A tow hitch is screwed to the sloping rear face of a sealed hull, which is 3 mm mild steel. Design what its screws hold in from the inside. There is one on each side of the middle, so 80 a year.

Measure up the slope from its lower corner. The M8 screws come through at 59 and 104 mm, on one line, and reach 9 mm past the sheet's inner face. The flat between the bends runs from 3 to 118 mm.

Towing a laden machine up a 25% slope takes 1.1 kN. With jerks I count on 3.4 kN at the pin, which lies below the screws and so prises at them: up to 3 kN of tension on one screw. The sheet alone would dish.

The outside is hosed and wades through mud. No water may follow the screws in, and nobody can hold a nut inside once the hull is fitted out.

A bar welded inside answers all three points: it holds the thread, stiffens the sheet and shuts the hole. Mild steel S235 matches the hull and welds to it without trouble.

I saw 102 mm from 20 mm square bar. It runs from 14 to 116 mm up the slope, nearly from bend to bend, so the pull goes into the stiff corners and not into the middle of the sheet. A weld all round keeps water out.

The two M8 threads are blind: 11 mm of thread in a hole 14.75 deep, which leaves 5 mm of solid steel behind. The screw engages 9 mm. At 3 kN the thread shears with about 3000 / (π x 6.65 x 9 x 0.5) = 32 MPa, which is low for S235.

The part in CadQuery (millimetres):

```python
"""Hitch backing. Bridges the hull's sloping rear face nearly from bend to bend, and is welded all round, so that its blind threads let no water in; x up the slope from its lower corner, z into the hull from the sheet's inner face."""

import cadquery as cq

PITCH = {3: 0.5, 4: 0.7, 5: 0.8, 6: 1, 8: 1.25, 10: 1.5}
HITCH_BOLTS = (59, 104)
BACKING, BACKING_THREAD, BACKING_SPAN = 20, 11, (14, 116)


def tapped(body, points, size, depth):
    """Blind threads up from the XY plane, drilled three pitches further."""
    thread = cq.Workplane("XY").pushPoints(points).circle(size / 2).extrude(depth)
    drill = (
        cq.Workplane("XY")
        .pushPoints(points)
        .circle((size - PITCH[size]) / 2)
        .extrude(depth + 3 * PITCH[size])
    )
    return body.cut(thread).cut(drill)


first, last = BACKING_SPAN
bar = cq.Workplane("XY", origin=(first, 0, 0)).box(
    last - first, BACKING, BACKING, centered=(False, True, False)
)
bar = tapped(bar, [(along, 0) for along in HITCH_BOLTS], 8, BACKING_THREAD)

result = bar
```
